Two hydraulic cylinders open the tail door of an underwater robot. The lower end of each is pinned to the door between two of these lugs. With the door shut, the 25 mm pin lies level, 103 out from the door's 4 mm skin. An upright rib, 40 wide and 40 deep, runs down the skin right behind the pin, and the lugs stand to either side of it. The cylinder's eye is 30 wide, and its body, 60 across, starts 29 above the pin and rises nearly parallel to the door.

To shut the door, the cylinder pushes its pin down along it with up to 15.7 kN; to open it, it pulls up with up to 10 kN. The two lugs share this, and the force stays within 6° of the skin's line. Painted, under water and outdoors. 48 a year.

Each lug is a short bracket: 7.9 kN acting 103 from the skin, or 0.81 kNm at its foot. Since the downward push is the harder one, the foot reaches 80 below the pin and only 22 above, so the steel lies where it props the pin.

That foot is 102 long. In 12 mm plate it has a section modulus of 20,800 mm³, so bending there is only 39 MPa. The skin can't bear that alone: at its ends the foot pulls or presses with 39 × 12 = 470 N per mm, and its outer weld lies 12.5 outside the rib. This would bend the 4 mm skin with 470 × 12.5 / (4² / 6) = 2,200 MPa, and its S235 yields at 235. So each lug is also welded to the rib's side, with a 4 mm fillet along its upper and its lower edge over the rib's whole depth. Each of these bears about 8 kN, or 90 MPa. The pin presses on its hole with 7.9 kN / (25 × 12) = 26 MPa.

Above the foot the edges run as tangents to a 26 mm radius round the pin, which leaves 13.5 of metal beside the hole. The plates pass the rib and stand on the skin, so the rib stays uncut.

S355 plate, laser-cut. The hole is opened in line with its partner's after welding.

CAD program (CadQuery, mm):

```python
"""Door cylinder lug. A pair of them straddles a rib of the door, and is welded to its sides as well as to the skin. The pin is the origin; x points down the door, and y away from its skin."""

import math
import cadquery as cq

RIB = 40
SKIN = 4
BAY, TAIL_BAY = 500, 260
HOOPS = [k * BAY for k in range(5)] + [4 * BAY + TAIL_BAY]
BIN_REAR = HOOPS[-1] + RIB / 2
DOOR_GAP = 8
DOOR_X = BIN_REAR + DOOR_GAP + SKIN + RIB / 2
DOOR_PIN = (2395, 1320)
LUG_T = 12
RAM_150_PIN = 25


def polar(radius, degrees):
    return radius * math.cos(math.radians(degrees)), radius * math.sin(math.radians(degrees))


def lug_outline(foot_from, foot_to, foot_y, radius):
    """A round end about the origin, with tangents to a straight foot at y = foot_y."""
    way = math.copysign(1, foot_y)
    touch = [polar(radius, math.degrees(math.atan2(foot_y, x) + side * way * math.acos(radius / math.hypot(x, foot_y)))) for x, side in ((foot_from, 1), (foot_to, -1))]
    return (
        cq.Workplane("XY")
        .polyline([touch[0], (foot_from, foot_y), (foot_to, foot_y), touch[1]])
        .threePointArc((0, -way * radius), touch[0])
        .close()
    )


result = (
    lug_outline(-22, 80, DOOR_X - RIB / 2 - DOOR_PIN[0], 26)
    .extrude(LUG_T / 2, both=True)
    .faces(">Z")
    .workplane(origin=(0, 0, 0))
    .hole(RAM_150_PIN)
)
```
